A servo in a dry box turns a gripper's pinion out in the water, and this part joins them: 0.8 N m for long, 2.5 N m at stall, ten a year, down to 50 m. Heights are from the underside of the box's floor, up positive. The servo's 25-tooth spline, 5.9 mm across, points down from +10 to +6 in a bore of 11.5 mm. A 688 ball bearing (8 x 16 x 5) lies from +1 to -4. Below it a plastic bush of 8 mm bore reaches to -12.5 and holds an O-ring that seals on this part at -9.5. The pinion, 9 mm thick with a hexagon hole of 6 across flats, starts at -12.8, and an M3 screw from below holds it on.

It turns in a wet seal, so it is 316 stainless, turned from bar in one piece 31 mm long.

At the top a 10 mm head has a broached socket for the servo's spline, with 2 mm of wall round it. The head rests on the bearing, so the shaft can't drop out. Below it, the bearing's seat is 8.005 mm for a light press fit, and the rest is 7.94 mm, which runs free in the bush and gives the O-ring a smooth face.

The lower end is milled to a hexagon 5.97 across flats and 8.7 long. That is 0.3 short of the pinion, so the screw's washer clamps the pinion and not the shaft's end.

The weakest place is that hexagon with its M3 thread. Taken as a 6 mm round with a 3 mm hole, it sees 2,500 / 39.8 = 63 MPa of shear from the torque at stall.

The model, in FreeCAD:

```python
"""Drive shaft."""

from math import cos, radians, sin
import FreeCAD as App
import Part
from FreeCAD import Vector

COARSE = {2: 0.4, 3: 0.5, 4: 0.7, 5: 0.8, 6: 1, 10: 1.5}  # pitches of metric threads
PLATE = 12
SPLINE_D = 5.9
SPLINE_ROOT = 5.4
SPLINE_TEETH = 25
SPLINE_Z = (6, 10)
DRIVE_D = 8
DRIVE_HEAD_D = 10
DRIVE_HEX = 6
DRIVE_HEAD_Z = (1, 9.5)
BEARING_W = 5
SEAT_GRIP = 0.005
JOURNAL_PLAY = 0.06
PINION_W = 9


def polar(r, angle):
    return r * cos(radians(angle)), r * sin(radians(angle))


def outline(points):
    """The face inside a list of points."""
    return Part.Face(Part.makePolygon(points + points[:1]))


def turned(corners):
    """A solid of revolution about z, from corners (r, z)."""
    face = outline([Vector(r, 0, z) for r, z in corners])
    return face.revolve(Vector(0, 0, 0), Vector(0, 0, 1), 360)


def bore(z, along, d, depth, point=True):
    """The room that a drill leaves, from height z up (along = 1) or down (along = -1)."""
    tip = depth + 0.3 * d * point
    return turned([(0, z), (d / 2, z), (d / 2, z + along * depth), (0, z + along * tip)])


BEARING_Z = DRIVE_HEAD_Z[0] - BEARING_W


def spline(play):
    """The corners of the servo's 25-tooth spline."""
    return [polar((SPLINE_ROOT if k % 2 else SPLINE_D) / 2 + play, k * 180 / SPLINE_TEETH) for k in range(2 * SPLINE_TEETH)]


PINION_TOP = -PLATE - 0.8
DRIVE_END = PINION_TOP - PINION_W + 0.3
DRIVE_THREAD, DRIVE_DRILL, SOCKET_DEPTH, DRIVE_HEX_PLAY = 7.5, 9, 5, 0.03
JOURNAL_R, SEAT_R = (DRIVE_D - JOURNAL_PLAY) / 2, (DRIVE_D + SEAT_GRIP) / 2
DRIVE_PROFILE = [(JOURNAL_R - 0.3, PINION_TOP), (JOURNAL_R, PINION_TOP + 0.6), (JOURNAL_R, BEARING_Z - 0.3), (SEAT_R, BEARING_Z), (SEAT_R, DRIVE_HEAD_Z[0]),
                 (DRIVE_HEAD_D / 2, DRIVE_HEAD_Z[0])]

high = DRIVE_HEAD_Z[1]
part = turned([(0, PINION_TOP), *DRIVE_PROFILE, (DRIVE_HEAD_D / 2, high), (0, high)])

hex_r = (DRIVE_HEX - DRIVE_HEX_PLAY) / 2 / cos(radians(30))
hexagon = outline([Vector(*polar(hex_r, k * 60), DRIVE_END) for k in range(6)])
part = part.fuse(hexagon.extrude(Vector(0, 0, PINION_TOP - DRIVE_END))).removeSplitter()

part = part.cut(bore(high, -1, SPLINE_ROOT, SOCKET_DEPTH))
socket = outline([Vector(x, y, high) for x, y in spline(0)])
part = part.cut(socket.extrude(Vector(0, 0, SPLINE_Z[0] - 0.5 - high)))

part = part.cut(bore(DRIVE_END, 1, 3, DRIVE_THREAD, False))  # tapped M3
part = part.cut(bore(DRIVE_END, 1, 3 - COARSE[3], DRIVE_DRILL))

result = part
Part.show(result)
```
